We have a fan rotor made of three things that need one common centre: a hardened shaft, a drawn steel cup and a plastic hub moulded over the cup.

Datum is the cup's outer top face, with z toward the nose. The cup is 0.8 thick there, with a 5.0 hole. The shaft's seat is 2.02 across and reaches from z -1.1 to 2.5. A preload spring, 2.9 across, pushes on this part from below at z -1.3. The hub's nose ends at z 3.0, and has balance pockets from radius 5.6 outward.

The rotor turns at up to 15,500 rpm with about 3 N of thrust, and neither cup nor shaft may work loose or tilt. The motor's torque goes from cup to hub directly, not through here. 600,000 a year.

The shaft needs a long grip, and the cup's 0.8 sheet alone can't give it. This bush is 3.8 long, with a 2.0 bore that holds the 2.02 seat by 0.02 of interference.

It is headed from C260 brass wire, which is ductile enough to be staked, then knurled, drilled and reamed. Heading wastes little metal at this volume.

A flange 7.8 across and 2.5 high sits on top of the cup and squares it to the shaft. The hub is moulded round that flange, which stays well inside the balance pockets and ends 0.5 under the nose. A smooth rim would leave the hub only its shrinkage to hold on by, so the rim has a straight knurl of 0.5 pitch, 0.15 deep. Its 49 notches stop 0.4 short of the cup and of the top chamfer, so the plastic in them can slide neither way. Their ends add up to 1.1 mm², on which the thrust of 3 N puts under 3 N/mm², little for a moulded hub. A 5.0 spigot fills the cup's hole. Below the sheet a collar is staked out to 5.8, 0.25 thick, and clamps the cup against the flange.

Under that, a boss of 3.6 reaches down to z -1.3 and gives the 2.9 spring a flat face to push on.

The part in FreeCAD (millimetres):

```python
"""Bush. The cup's outer top face, the brief's datum, lies at z = 19.5 here; z runs toward the nose."""

import FreeCAD as App
import Part
from FreeCAD import Vector

SHAFT_D = 2
SHAFT_TOP = 22
CUP_T = 0.8
CUP_TOP = 19.5
SPIGOT_D, STAKE_D, STAKE_H, BUSH_BOSS_D, BUSH_FOOT = 5, 5.8, 0.25, 3.6, 18.2
BUSH_D = 7.8
KNURL_COUNT, KNURL_DEPTH, KNURL_Z = 49, 0.15, (19.9, 21.3)  # a pitch of 0.5 round the flange's rim


def turned(profile):
    """Revolves the profile (r, z) about z."""
    points = [Vector(r, 0, z) for r, z in profile]
    face = Part.Face(Part.makePolygon(points + points[:1]))
    return face.revolve(Vector(0, 0, 0), Vector(0, 0, 1), 360)


def bush_profile(staked=True):
    """Before it is staked, the rim under the cup is a straight collar of the same volume."""
    under, boss, spigot, flange = CUP_TOP - CUP_T, BUSH_BOSS_D / 2, SPIGOT_D / 2, BUSH_D / 2
    bore = SHAFT_D / 2
    r = STAKE_D / 2 if staked else spigot
    z = under - STAKE_H * ((STAKE_D / 2) ** 2 - boss ** 2) / (r ** 2 - boss ** 2)
    rim = [(r, z), (r, under), (spigot, under)] if staked else [(r, z)]
    return [(bore, BUSH_FOOT), (boss, BUSH_FOOT), (boss, z), *rim, (spigot, CUP_TOP), (flange, CUP_TOP), (flange, SHAFT_TOP - 0.3), (flange - 0.3, SHAFT_TOP), (bore, SHAFT_TOP)]


def knurl():
    """The notches in the flange's rim. They are closed at both ends, so that the hub can't slide off."""
    low, high = KNURL_Z
    r, d = BUSH_D / 2, KNURL_DEPTH
    outline = Part.makePolygon([Vector(r + d, 0, low), Vector(r, d, low), Vector(r - d, 0, low), Vector(r, -d, low), Vector(r + d, 0, low)])
    notch = Part.Face(outline).extrude(Vector(0, 0, high - low))
    return Part.makeCompound([notch.rotated(Vector(0, 0, 0), Vector(0, 0, 1), 360 * i / KNURL_COUNT) for i in range(KNURL_COUNT)])


staked = True

bush = turned(bush_profile(staked)).cut(knurl())

result = bush
Part.show(result)
```
